A mobile robot's thin side skirt needs backing between its ends, so that a foot pushing against it doesn't bend it in. The stay stands on the 8 mm steel floor plate, whose top is 38 mm above the floor, and touches the skirt's inner face, which runs upright from 50 to 140 mm above the floor. Two M5 threads in the plate lie 16 mm apart and 19 mm inside that face. At the two rear places the wheel rocker is brought in sideways during assembly, so the stay must go in afterwards and come out for repair; all four are to be alike. It takes 100 N at its top, indoors. Four per robot make 600 a year.

Because the rocker has to pass first, this can't be a welded post. It becomes an angle of 4 mm S235, laser cut, bent once and held by two screws.

The upright is 32 mm wide and 96 mm high, so it ends 134 mm above the floor and backs nearly the whole flat of the skirt. The foot is 27 mm long, with two 5.5 mm holes over the threads.

The weakest section is the foot at those holes: 100 N x 94 mm = 9.4 N m on a net width of 21 mm gives about 170 MPa, below the steel's 235. The bend has a 4 mm inside radius, equal to the thickness. The upper corners are rounded by 4 mm, and the stay is powder coated before it is fitted.

The model, in build123d:

```python
"""Side stay. Backs a side skirt. It is screwed on, since the rocker goes in past it.
y is the height over the floor plate's top; z = 0 lies on the skirt's inner face, and the foot runs inward along +z."""

from math import hypot
from build123d import *

CLEAR = {3: 3.4, 4: 4.5, 5: 5.5, 6: 6.6, 8: 9.0, 10: 11.0}
SKIN = 1.5
CLEARANCE = 30
FLOOR_T = 8
FLOOR_Z = CLEARANCE + FLOOR_T
JACK_Z = 119
STAY_W = 32
ANGLE_T = 4
ANGLE_FOOT = 27


def outline(points, plane=Plane.XY, rounds=()):
    """A polygon on a plane. rounds: (radius, indices of the corners that take it)."""
    with BuildSketch(plane) as sketch:
        with BuildLine():
            Polyline(*points, close=True)
        make_face()
        for radius, which in rounds:
            fillet([v for v in sketch.vertices() if any(hypot(v.X - points[k][0], v.Y - points[k][1]) < 1e-6 for k in which)], radius)
    return sketch.sketch


def disc(diameter, plane=Plane.XY, at=((0, 0),)):
    with BuildSketch(plane) as sketch:
        with Locations(*at):
            Circle(diameter / 2)
    return sketch.sketch


def pad(length, width, radius, plane=Plane.XY, at=((0, 0),)):
    """A rectangle with round corners; a slot where the radius is half of the shorter side."""
    with BuildSketch(plane) as sketch:
        with Locations(*at):
            if radius == 0:
                Rectangle(length, width)
            elif radius == min(length, width) / 2:
                SlotOverall(max(length, width), min(length, width), rotation=90 * (width > length))
            else:
                RectangleRounded(length, width, radius)
    return sketch.sketch


def rise(sketch, height, plane=Plane.XY):
    extrude(sketch, height, dir=plane.z_dir)


def sink(sketch, depth, plane=Plane.XY):
    extrude(sketch, depth, dir=-plane.z_dir, mode=Mode.SUBTRACT)


def drill(plane, points, diameter, depth):
    """Holes that enter at the plane and run against its normal."""
    sink(disc(diameter, plane, points), depth, plane)


def bend(plane, start, end, angle, thickness, radius):
    """Bends on from the edge start-end of the sheet that lies on the plane, with the sheet on the edge's right; + folds toward the normal.
    Gives the plane of the next flat: x along the edge, y away from it."""
    a, b = plane.from_local_coords(start), plane.from_local_coords(end)
    edge = Plane(a, b - a, plane.z_dir)
    axis = Axis(a + plane.z_dir * (thickness + radius if angle > 0 else -radius), edge.x_dir * (1 if angle > 0 else -1))
    section = outline([(0, 0), ((b - a).length, 0), ((b - a).length, thickness), (0, thickness)], Plane(a, edge.x_dir, -edge.y_dir))
    revolve(section, axis, abs(angle))
    spin = lambda v: v.rotate(Axis((0, 0, 0), axis.direction), abs(angle))
    return Plane(axis.position + spin(a - axis.position), edge.x_dir, spin(edge.z_dir))


def pierce(plane, points, diameter, thickness=SKIN):
    drill(plane.offset(thickness), points, diameter, thickness)


STAY_HOLES = [(way * STAY_W / 4, ANGLE_FOOT - 8) for way in (-1, 1)]
width = STAY_W
height = JACK_Z + 15 - FLOOR_Z
foot = ANGLE_FOOT
holes = []
thread = 0
foot_holes = STAY_HOLES

t = ANGLE_T
with BuildPart() as bracket:
    rise(outline([(-width / 2, 2 * t), (width / 2, 2 * t), (width / 2, height), (-width / 2, height)], rounds=[(4, [2, 3])]), t)
    flat = bend(Plane.XY, (width / 2, 2 * t), (-width / 2, 2 * t), 90, t, t)
    rise(pad(width, foot - 2 * t, 0, flat, [(width / 2, foot / 2 - t)]), t, flat)
    if holes:
        pierce(Plane.XY, holes, thread, t)
    if foot_holes:
        pierce(flat, [(width / 2 + x, z - 2 * t) for x, z in foot_holes], CLEAR[5], t)

result = bracket.part
```
